The light bar on our toy police car has a red and a blue beacon with a gap between them. This part fills the gap as a white centre piece. It has no lamp of its own.

Datum: the middle of the gap on the flat roof. The beacons' ends stand at x ±5.6 at the roof and lean 1.5° away from the gap. Their profile is 19 mm from front to back at the roof and 10 mm high, with upper corners of 4.5 mm radius, and the cap should continue it. The roof is ABS, 1.4 mm thick. It has a 2.4 mm hole at x 3.2 and a slot at x -3.2, 2.4 wide and 2.7 long. Children will pick at the cap, so it must not come off. We build 200,000 toys a year.

The neighbours set the outline, so the choices left are the wall and the hold. I mould the cap in white polystyrene, which takes solvent cement, as the roof's ABS does.

It is a hollow box open below, 11 mm wide at the roof, which leaves 0.1 mm to each beacon there. The wall is 1.3 mm, but the posts run into the end walls and make them up to 3.8 mm thick. That needs longer packing in the mould, and a faint sink may still show on top. The sides lean 1.5° to release from the mould. The beacons' ends lean too, so each gap opens to 0.6 mm at the top, where a fingernail finds no ledge to lift.

Two posts stand inside and end in 2.35 mm pegs, 1.4 mm long, as deep as the roof is thick. One peg locates the cap in the round hole. The other only stops it turning, since the slot absorbs any error in their spacing. Cement on the pegs holds the cap, with nothing at the edge to pick at.

The model, in CadQuery:

```python
"""Siren cap."""

import math
import cadquery as cq

DRAFT = 1
PEG = 2.35
SIREN_PEG = 3.2


def hood(depth):
    """The rounded profile of the light bar, moved inward by depth."""
    return (
        cq.Workplane("YZ")
        .polyline([(10 - depth, -1), (9.2 - depth, 10 - depth), (depth - 9.2, 10 - depth), (depth - 10, -1)])
        .close()
        .extrude(6.5, both=True)
        .faces(">Z")
        .edges("|X")
        .fillet(4.5 - depth)
    )


def lamp(depth):
    """The drafted plan under the hood, both moved inward by depth."""
    plan = cq.Workplane("XY").rect(11 - 2 * depth, 19 - 2 * depth).extrude(11, taper=1.5)
    return plan.intersect(hood(depth))


# A length of the light bar, open below.
siren = lamp(0).cut(lamp(1.3))

for x in (-SIREN_PEG, SIREN_PEG):
    boss = cq.Solid.makeCone(
        3.4 / 2,
        3.4 / 2 - 9 * math.tan(math.radians(DRAFT)),
        9,
        cq.Vector(x, 0, 9),
        cq.Vector(0, 0, -1),
    )
    peg = cq.Workplane("XY", origin=(x, 0, 0.1)).circle(PEG / 2).extrude(-1.5)
    siren = siren.union(cq.Workplane(obj=boss)).union(peg)

result = siren
```
